- Turns with the thigh in a spring-assisted hip, and pushes a roller back against a spring. One shaft must fit left and right hips, which are mirror images.
- Datum: hip axis, and the hip's belt-side face.
- Bearings 17 × 26 × 5 mm start at 1.5 and 15 mm.
- Roller: 16 mm diameter, centred at 10.5 mm, straight behind the axis and 22 mm from it when free. Spring 35.3 N/mm, compressed 3 to 9 mm there.
- Hub: starts at 21.5 mm, with a 12.1 mm square hole, 5 mm of it usable. One corner is R5, the others R2.6; the R5 corner points 41° below straight back with the thigh upright. An M5 screw clamps the hub.
- Help starts smoothly at 25° forward; at 15° back it is at most 3.5 N m at the weakest setting and at least 4.5 at the strongest. Stop at 25° back.
- Room: 23.4 mm radius, cut off 15 mm above the axis.
- Loads: the spring's torque, and 16.2 N m of tilt from the leg. The leg's end stops act on the hub: none of their torque passes through this shaft, but it takes their 700 N reaction. 2,000 a year.

Cam and shaft are one piece, so no key can work loose. It is turned from 42CrMo4, and the cam and square are milled in one set-up, which keeps their angle true.

The 14 mm dwell leaves the roller at rest. A straight ramp follows, on which the torque grows from zero, then a 19 mm flank. At 15° back the lift is 5.0 mm and rises 10.9 mm per radian: 35.3 × 14.0 × 10.9 = 5.4 N m at the strongest setting, and 3.1 at the weakest. The nose reaches 23.0 mm, and is still 16° short of the roller at the stop.

The stop brings 561 N of spring force and about 800 MPa of contact pressure on the 6 mm cam, so the cam is induction-hardened. Both journals are ground in line.

The cam is symmetric about its nose, and the square's blunt corner points the same way, so the shaft suits either hip. The square is 4.8 mm long, so the screw clamps the hub and not the shaft's end.

The model, in build123d:

```python
"""Camshaft."""

import math
from build123d import *

PITCH = {3: 0.5, 4: 0.7, 5: 0.8, 6: 1}
LEAD = 0.4  # lead-in of bores, pins and spigots
SEAT_TIGHT = 0.01
HOUSING_T = 16.5
HIP_COVER_T = 4.5
HIP_BEARING = (17, 26, 5, 19.9, 20.4)  # 6803: bore, outside, width, and the rings' facing diameters
BEARING_Z = (1.5, 15)
HUB_GAP = 0.5
CAM_Z, CAM_T, CAM_COLLAR_D = 7.5, 6, 19.6
CAM_BASE, CAM_RAMP, CAM_FLANK_R, CAM_HALF, CAM_NOSE_R = 14, 9, 19, 66, 2.5  # lifts 6.9, at 22 degrees' pressure angle at most; symmetric, so it serves either hip
SQUARE = 12
SQUARE_L = 4.8
SQUARE_CORNER = 2.6
SQUARE_KEY = 5
SHAFT_TAP = 9.5
HIP_T = HOUSING_T + HIP_COVER_T
HUB_Z = HIP_T + HUB_GAP
CHAMBER_Z = (BEARING_Z[0] + HIP_BEARING[2], BEARING_Z[1])


def tan(angle):
    return math.tan(math.radians(angle))


def turned(*profile):
    """A solid of revolution about z from its (radius, z) corners."""
    with BuildPart() as round_piece:
        with BuildSketch(Plane.XZ):
            Polygon(*profile, align=None)
        revolve(axis=Axis.Z)
    return round_piece.part


def drill_depth(d, depth):
    return depth + 1.75 * PITCH[d]


def tapped(d, depth):
    """A blind tapped hole with its core hole and drill point, going down from z = 0."""
    core, deep = (d - PITCH[d]) / 2, drill_depth(d, depth)
    return turned((0, 0), (0, -deep - core * tan(20)), (core, -deep), (core, -depth), (d / 2, -depth), (d / 2, 0))


CAM_FLANK = Vector(CAM_BASE - CAM_FLANK_R, CAM_RAMP)  # the flank's centre, with the ramp's foot on the x axis


def on_flank(angle, off):
    """How far from the hip axis, at that angle past the ramp's foot, a point lies that stands off the flank."""
    centre = CAM_FLANK.rotate(Axis.Z, -angle)
    return centre.X + math.sqrt((CAM_FLANK_R + off) ** 2 - centre.Y**2)


def cam_outline():
    """The nose points along x: a round dwell, a straight ramp that takes up the load from nothing, and a flank."""
    foot, knee, centre = (point.rotate(Axis.Z, -CAM_HALF) for point in (Vector(CAM_BASE, 0), Vector(CAM_BASE, CAM_RAMP), CAM_FLANK))
    nose = Vector(on_flank(CAM_HALF, -CAM_NOSE_R), 0)
    end = nose + (nose - centre).normalized() * CAM_NOSE_R
    with BuildSketch() as outline:
        with BuildLine():
            RadiusArc((-CAM_BASE, 0), foot, -CAM_BASE)
            Line(foot, knee)
            RadiusArc(knee, end, -CAM_FLANK_R)
            RadiusArc(end, nose + Vector(CAM_NOSE_R, 0), -CAM_NOSE_R)
            mirror(about=Plane.XZ)
        make_face()
    return outline.sketch


def drive_square(play=0):
    """The camshaft's square, with its blunt corner toward the nose."""
    with BuildSketch() as square:
        Rectangle(SQUARE + play, SQUARE + play, rotation=45)
        corners = square.vertices().sort_by(Axis.X)
        fillet(corners[:-1], SQUARE_CORNER + play / 2)
        fillet(square.vertices().sort_by(Axis.X)[-1], SQUARE_KEY + play / 2)
    return square.sketch


def shaft_profiles(stock=0):
    """The outer and the inner half of the camshaft, each from its end to the cam's face, with that stock on the journals."""
    r, collar, short, long = (HIP_BEARING[0] + SEAT_TIGHT) / 2 + stock, CAM_COLLAR_D / 2, LEAD / 2 + stock, LEAD + stock
    outer = [(r - short, HUB_Z), (r, HUB_Z - short), (r, CHAMBER_Z[1]), (collar, CHAMBER_Z[1]), (collar, CAM_Z + CAM_T)]
    inner = [(r - long, BEARING_Z[0]), (r, BEARING_Z[0] + long), (r, CHAMBER_Z[0]), (collar, CHAMBER_Z[0]), (collar, CAM_Z)]
    return outer, inner


outer, inner = shaft_profiles()
with BuildPart() as shaft:
    add(turned((0, HUB_Z), *outer, *inner[::-1], (0, BEARING_Z[0])))  # 17 k5 for two 6803 bearings
    extrude(cam_outline().moved(Pos(0, 0, CAM_Z)), CAM_T, dir=(0, 0, 1))
    extrude(drive_square().moved(Pos(0, 0, HUB_Z)), SQUARE_L)
    chamfer(shaft.edges().group_by(Axis.Z)[-1], LEAD)
    with Locations((0, 0, HUB_Z + SQUARE_L)):
        add(tapped(5, SHAFT_TAP), mode=Mode.SUBTRACT)

result = shaft.part
```
